Each flank of the controller shows a thin line of light that tells the pupils its state. I need the insert that fills the slot and spreads the light of several small lamps behind it into an even line.

Take the slot's centre as datum. The slot is 40.1 × 2.7 mm with round ends, through a wall 1.5 mm thick. Inside, the floor lies 1.9 mm below the centre and a circuit board 2.2 mm above it. Ribs stand 23.4 mm to either side. The insert goes in from the inside, before the board. Fingers press on it from outside, and it must not fall in or out over years of classroom use. Two per robot make 40,000 a year.

An even line from separate lamps asks for a diffusing material, so this is a small PC moulding in diffusing grade.

The bar is 40 × 2.6 mm, 0.05 mm smaller than the slot all round, which keeps stray light in. It is 1.8 mm high in a 1.5 mm wall, so it stands about 0.3 mm proud and can be felt as well as seen.

Behind it a flange of 43 × 3.6 mm, 1.1 mm thick, lies on the inside of the wall. It cannot pass outward, and its rim of 1.5 mm at the ends and 0.5 mm along the sides takes the glue that resists a finger from outside. Its half height of 1.8 mm just fits above the floor at 1.9 mm and leaves 0.4 mm under the board. The mould parts at the flange, so no line shows.

The model, in CadQuery:

```python
"""Flank light. Light guide, z out of the controller's flank, from the inside of its wall."""

import cadquery as cq

CASE_WALL = 1.5
LIGHT_BAR = (40, 2.6)  # length, height

guide = cq.Workplane("XY").slot2D(*LIGHT_BAR).extrude(CASE_WALL + 0.3)
flange = (
    cq.Workplane("XY")
    .rect(LIGHT_BAR[0] + 3, LIGHT_BAR[1] + 1)
    .extrude(-1.1)
    .edges("|Z")
    .fillet(0.8)
)

result = guide.union(flange)
```
